- Holds a complete drive and carries the neighbouring link, in three wrist joints of a 10 kg arm.
- Datum: barrel axis crossing the side port's axis.
- Reducer, 80 mm across, enters from the mouth, 60 mm below datum. Behind it a motor flange ends 30.5 mm below. Twelve M3 screws on a 74 mm circle reach 7 mm further; a 3 mm pin stands 2 mm out there, opposite the port.
- The 67 mm motor continues upward; its leads rise on a 71 mm circle.
- Port face 64.5 mm from datum. It takes a 76.95 mm spigot, 14 mm deep, with an O-ring at its 75.9 mm tip, a 3 mm clocking pin 3 mm in on the side toward the cap, and sixteen radial M3 × 8 countersunk screws 4.4 mm in.
- Cap joint: 36 mm above datum, rising 20° toward the port.
- A rubber lip runs on the mouth's face at 82.8 mm diameter.
- A gauge that sets the joint's zero seats in a 3 mm dimple in the barrel's side, 5 mm from the mouth and a quarter turn anticlockwise from the port, seen from the cap.
- 70 N m peak; dust and splashes; 2,400 a year.

At 2,400 a year a permanent mould pays, and A356 casts well in thin walls. The port widens from 69 to 77 mm behind its throat, so a sand core forms it together with the motor room. Mouth, port and rim are then milled.

The reducer's bore is 80.1 mm in a barrel of 85 mm at the mouth. That leaves 2.45 mm of wall, enough of a face for the rubber lip, and the barrel swells to 88 mm further in.

An 8 mm ledge stops the motor flange and takes the twelve M3 threads. Its 68 mm opening lets the motor pass. At 1.85 kN of preload and a friction of 0.2 the screws hold 12 × 370 × 0.037 = 164 N m, against 70.

The port is bored 77 mm, with a 76 mm land at the bottom where the O-ring seals clear of the screw holes. A notch takes the spigot's pin. The rim is cut on the cap's slant, with a 4 mm wall.

The part in CadQuery (millimetres):

```python
"""Wrist housing."""

from math import asin, cos, radians, sin, tan
import cadquery as cq

MILLED_FIT = 0.05  # radial play in a milled bore
LEAD = 0.5  # lead-in chamfer
CLEARANCE = 3.4
SUNK_HEAD = 6.72
JIG_POINT = 118

# The port: a bored neck that takes a spigot. A ring of countersunk radial screws holds it, and a rubber band hides them.
PORT_R = 42.5  # over the band
BAND = 9  # width of the band
SKIN = 1  # depth of the neck under the band
BORE = 38.5  # radius
PORT_DEPTH = 14
SCREW = 3
SCREW_COUNT = 16
ROW = 4.4  # distance of the screws from the end of the neck
FLOOR = 4  # width of the floor on which the spigot stops
PIN_WAY, PIN_WAY_DEPTH = 3.2, 3  # the hole in the ledge that takes the motor flange's 3 mm pin
NOTCH_WIDTH, NOTCH_DEPTH = 3.05, 5.5  # the notch in the port for the spigot's pin
SEAL_STEP, SEAL_LAND, SEAL_LEAD = 0.5, 4.5, 30  # the O-ring's land in the port's bore, and the angle that leads the ring in
SEAL_RAMP = SEAL_STEP / tan(radians(SEAL_LEAD))

NECK = PORT_R - SKIN
THROAT = BORE - FLOOR
LAND = BORE - SEAL_STEP  # the O-ring seals in this narrower end of the bore, and passes the screw holes untouched
LAND_Z = SEAL_LAND - PORT_DEPTH
SCREW_R = NECK - 0.1 - SCREW / 20  # the head lies just under the neck's crown

# The shell: a barrel along z, with its mouth at -z and a side port toward +x; the origin lies on the port's axis.
MOUTH, MOUTH_R = 60, 42.5
BELLY_R = 44
RIM, RIM_R = 75, 41.5  # where the barrel ends in the crown
WALL = 4
PORT_END = 64.5
BLEND = (7, 12)  # how far the port runs out toward the rim and toward the mouth
CUT, SLANT = 36, 20  # height of the cap's slanted edge on the axis
MASTER_D, MASTER_DEPTH, MASTER_Z, MASTER_ANGLE = 3, 0.3, 5, 90  # a gauge seats in this dimple and in the pin's notch across the seam, and so sets a joint's zero
BLEND_SWEEP = 14  # degrees by which a port runs out round its barrel

# The drive
CASING_PIN_ANGLE = 180
REDUCER_SCREWS = 12
REDUCER_R, REDUCER_LENGTH = 40, 27  # radius and length of the hat-type unit
RING_SCREWS_R, RING_SCREW = 37, 3  # radius, size: reducer to housing
SINK = 4.5  # of the rigid spline in the output flange
LEDGE_R, LEDGE = 34, 8  # inner radius and thickness of the housing's ledge
CASING_FLANGE = 7  # thickness

SEAT = REDUCER_R + MILLED_FIT  # the housing's bore for the reducer
FLOOR_Z = -MOUTH - SINK + REDUCER_LENGTH + CASING_FLANGE
LEDGE_Z = FLOOR_Z + LEDGE


def polar(r, angle):
    return r * cos(radians(angle)), r * sin(radians(angle))


def evenly(count, start=0):
    return [start + 360 / count * k for k in range(count)]


def radial(r, angle, z):
    """A place on a circle; its z points outward."""
    return cq.Location(cq.Plane(origin=(*polar(r, angle), z), xDir=(0, 0, 1), normal=(*polar(1, angle), 0)))


def turned(corners):
    """A closed outline (r, z), turned about z."""
    return cq.Workplane("XZ").polyline(corners).close().revolve(360, (0, 0, 0), (0, 1, 0)).val()


def drilled_hole(d, depth):
    """A plain blind hole below z = 0, drilled in a jig."""
    tip = d / 2 / tan(radians(JIG_POINT / 2))
    return turned([(0, 0.5), (d / 2, 0.5), (d / 2, -depth), (0, -depth - tip)])


def sunk_hole(depth):
    """A countersunk clearance hole; the screw's head ends on z = 0."""
    head, bore = SUNK_HEAD / 2, CLEARANCE / 2
    return turned([(0, 1), (head + 1, 1), (bore, bore - head), (bore, -depth), (0, -depth)])


def shell_radius(z):
    low, high = (MOUTH_R - BELLY_R) / MOUTH, (RIM_R - BELLY_R) / RIM
    bow = (low + high) / (MOUTH + RIM)
    return BELLY_R + (high - bow * RIM) * z + bow * z * z


def barrel(low, high, inset=0, below=()):
    """The barrel's curve between two heights, closed to the axis through the corners below it, and turned."""
    start, end = (shell_radius(low) - inset, low), (shell_radius(high) - inset, high)
    handle = (2 * (shell_radius((low + high) / 2) - inset) - (start[0] + end[0]) / 2, (low + high) / 2)
    section = cq.Workplane("XZ").bezier([start, handle, end]).lineTo(0, high)
    for corner in [(0, below[0][1] if below else low), *below]:
        section = section.lineTo(*corner)
    return section.close().revolve(360, (0, 0, 0), (0, 1, 0))


def port_blend():
    """The saddle by which the side port flows into the barrel."""
    r, start, rings = PORT_R, PORT_END - BAND, [[] for _ in range(8)]
    for angle in evenly(36, 180):
        c, s = polar(1, angle)
        y, z = r * c, r * s
        run = (BLEND[0] + BLEND[1]) / 2 + (BLEND[0] - BLEND[1]) / 2 * s
        height = z + (run + 6 * c * c) * s
        turn = asin(r / BELLY_R * c * (1 - 0.06 * s * s)) + radians(BLEND_SWEEP) * c * (1 - r / BELLY_R) ** 0.15
        skin = shell_radius(height) - 0.25
        landing = cq.Vector(skin * cos(turn), skin * sin(turn), height)
        knee = cq.Vector((skin - y * sin(turn)) / cos(turn), y, z)
        for k, ring in enumerate(rings[:-1]):
            t = 1 - (1 - k / 6) ** 1.2
            ring.append(cq.Vector(start, y, z) * (1 - t) ** 2 + knee * (2 * t * (1 - t)) + landing * (t * t))
        rings[-1].append(cq.Vector(0, 0.8 * landing.y, height))
    edges = [cq.Edge.makeSpline(ring, periodic=True, parameters=list(range(37))) for ring in rings]
    wires = [cq.Wire.assembleEdges([edge]) for edge in edges]
    faces = [
        cq.Face.makeFromWires(wires[0]),
        cq.Face.makeFromWires(wires[-1]),
        cq.Solid.makeLoft(wires[:-1]).Faces()[0],  # the flank only
        cq.Face.makeRuledSurface(edges[-2], edges[-1]),
    ]
    return cq.Solid.makeSolid(cq.Shell.makeShell(faces))


# The end face of the side port: z points out of it, x to the pin's notch
port_place = radial(PORT_END, 0, 0)

# The slanted joint between housing and cap; x rises toward the port
c, s = polar(1, SLANT)
cut_plane = cq.Plane(origin=(0, 0, CUT), xDir=(c, 0, s), normal=(-s, 0, c))

port_neck = turned([(0, -BAND - 1), (NECK, -BAND - 1), (NECK, 0), (0, 0)])

part = (
    barrel(-MOUTH, RIM)
    .union(port_blend())
    .union(port_neck.moved(port_place))
    .cut(cq.Workplane(cut_plane).rect(300, 300).extrude(150))
)

# The cored way through the side port, below its end face
wide, floor = PORT_R - WALL, -PORT_DEPTH - 4
port_room = turned([(0, 1), (THROAT, 1), (THROAT, floor), (wide, floor - 2 * (wide - THROAT)), (wide, -PORT_END), (0, -PORT_END)])

# Inside the housing: the reducer's seat, the ledge, and the room for the motor, which opens into the port
below = [(SEAT, -MOUTH - 1), (SEAT, FLOOR_Z), (LEDGE_R, FLOOR_Z), (LEDGE_R, LEDGE_Z),
         (shell_radius(LEDGE_Z) - WALL - 1.2, LEDGE_Z)]
room = (
    cq.Workplane(obj=port_room.moved(port_place))
    # the wall round the reducer runs on across the port
    .cut(cq.Workplane("XY", origin=(0, 0, LEDGE_Z + 1)).circle(BELLY_R - 0.5).extrude(-(MOUTH + LEDGE_Z + 1)))
    .union(barrel(LEDGE_Z + 2, RIM, WALL, below))
)
part = part.cut(room)
part = part.cut(turned([(0, -MOUTH), (SEAT + LEAD, -MOUTH), (SEAT - 0.5, LEAD + 0.5 - MOUTH), (0, LEAD + 0.5 - MOUTH)]))

# What is machined out of the neck: bore, countersinks and the pin's notch
port_bore = turned([(0, 1), (BORE + LEAD + 1, 1), (BORE, -LEAD), (BORE, LAND_Z + SEAL_RAMP), (LAND, LAND_Z),
                    (LAND, -PORT_DEPTH), (0, -PORT_DEPTH)])
notch = cq.Workplane("XY", origin=(NECK, 0, 0)).box(2 * (NECK - THROAT), NOTCH_WIDTH, 2 * NOTCH_DEPTH).val()
part = part.cut(port_bore.moved(port_place)).cut(notch.moved(port_place))
screw_hole = sunk_hole(SCREW_R - BORE + 1)
for angle in evenly(SCREW_COUNT, 180 / SCREW_COUNT):
    part = part.cut(screw_hole.moved(port_place * radial(SCREW_R, angle, -ROW)))

# Reducer screws
part = part.cut(
    cq.Workplane("XY", origin=(0, 0, FLOOR_Z))
    .polarArray(RING_SCREWS_R, 15, 360, REDUCER_SCREWS)
    .circle(RING_SCREW / 2)
    .extrude(LEDGE + 1)
)

# Where a pin clocks the motor casing on the housing's ledge
casing_pin = cq.Location(cq.Plane(origin=(*polar(RING_SCREWS_R, CASING_PIN_ANGLE), FLOOR_Z), xDir=(-1, 0, 0), normal=(0, 0, -1)))
part = part.cut(drilled_hole(PIN_WAY, PIN_WAY_DEPTH).moved(casing_pin))

master_dimple = radial(shell_radius(MASTER_Z - MOUTH), MASTER_ANGLE, MASTER_Z - MOUTH)
part = part.cut(drilled_hole(MASTER_D, MASTER_DEPTH).moved(master_dimple))

result = part
```
